A talking robot has a loudspeaker on each side of its head, and this piece holds it, covers it and looks like an ear. The head is a plastic shell 3.6 mm thick with a round flat 56 mm across and a 44 mm hole in its middle. The speaker is 40 mm across with a 4 mm rim, 14 mm deep in all, and faces outward. Fingers must not reach the cone. It is fitted from outside and never opened. At two per robot we need 200 a year.

One turned piece can be ear, grille and speaker seat together. At 200 a year I turn it from black ABS bar, drill the grille, and polish it.

The disc is 56 mm across, to cover the flat exactly, and domed from 2 mm at the rim to 7 at the centre. Behind it a spigot 43.8 mm across and 4 long enters the 44 mm hole and centres the disc while the adhesive sets.

Inside the spigot a recess of 40.2 mm, 5 mm deep, takes the speaker's 4 mm rim. That leaves a 1.8 mm spigot wall, enough since it only locates.

Sound leaves through 19 holes of 3 mm, in rings at 6 and 12 mm round one in the centre: about 134 mm2 open, and too small for a finger.

The model, in FreeCAD:

```python
"""Ear disc."""

from math import cos, radians, sin
import FreeCAD as App
import Part
from FreeCAD import Vector

EAR_D = 56
EAR_T = 7
EAR_SPIGOT_D = 44
SPEAKER_D = 40
EAR_HOLE_D, EAR_HOLE_RINGS = 3, [(0, 1), (6, 6), (12, 12)]  # radius and count


def polar(radius, angle):
    return radius * cos(radians(angle)), radius * sin(radians(angle))


EAR_RIM, EAR_SPIGOT_L, EAR_RECESS = 2, 4, 1
EAR_HOLES = [polar(r, 360 * k / count) for r, count in EAR_HOLE_RINGS for k in range(count)]

spigot, seat = EAR_SPIGOT_D / 2 - 0.1, SPEAKER_D / 2 + 0.1

# Domed disc: the sphere peaks at EAR_T and meets the edge at EAR_RIM
rise = EAR_T - EAR_RIM
dome_r = ((EAR_D / 2) ** 2 + rise ** 2) / (2 * rise)
dome = Part.makeSphere(dome_r, Vector(0, 0, EAR_T - dome_r))
part = Part.makeCylinder(EAR_D / 2, EAR_T + 1).common(dome)

# Spigot and speaker seat
part = part.fuse(Part.makeCylinder(spigot, EAR_SPIGOT_L + EAR_RECESS, Vector(0, 0, -EAR_SPIGOT_L)))
part = part.cut(Part.makeCylinder(seat, EAR_SPIGOT_L + 1 + EAR_RECESS, Vector(0, 0, -EAR_SPIGOT_L - 1)))

# Sound holes
part = part.cut([Part.makeCylinder(EAR_HOLE_D / 2, 20, Vector(x, y, -10)) for x, y in EAR_HOLES])

result = part.removeSplitter()
Part.show(result)
```
